Design the part that keeps a live 5 mm conductor, at 208 V, off an earthed aluminium plate 26 mm thick. The conductor passes through an 8.6 mm hole; with the plate's upper face as zero, it starts 60 mm below and ends level with that face, and the element's seal begins 70 mm below. A contact with a 7.5 mm collar rests 4 mm above the face, in a pocket 10.4 mm across, and its 3.3 mm tail goes down into the conductor. Plugging in pushes on the collar with 40 N. The lower end runs in air at about 200 °C, and the part must lift out upwards. Quantity: 400 a year.

Alumina insulates at 200 °C and carries the plugging force without creeping. It is pressed isostatically and fired, with no threads or thin edges.

The tube is 8 mm outside with a 5.6 mm bore. That leaves 0.3 mm a side to both hole and conductor, and a wall of 1.2 mm. It reaches 68 mm below the plate's face, so it covers the whole conductor and stops 2 mm short of the seal.

A head 10 mm across and 4 high rests on the plate round the 8.6 mm hole. It passes the 40 N into the plate at about 2 MPa. From the contact's collar over the head to the plate is 1.25 + 4 = 5.25 mm of surface.

CAD program (CadQuery, mm):

```python
"""Insulating tube."""

import cadquery as cq

INSULATOR_D, INSULATOR_BORE, INSULATOR_L, INSULATOR_HEAD_D, INSULATOR_HEAD_H = 8, 5.6, 68, 10, 4

insulator = (
    cq.Workplane("XY")
    .circle(INSULATOR_HEAD_D / 2)
    .extrude(INSULATOR_HEAD_H)
    .faces("<Z")
    .workplane()
    .circle(INSULATOR_D / 2)
    .extrude(INSULATOR_L)
    .faces("<Z")
    .workplane()
    .hole(INSULATOR_BORE)
)

result = insulator
```
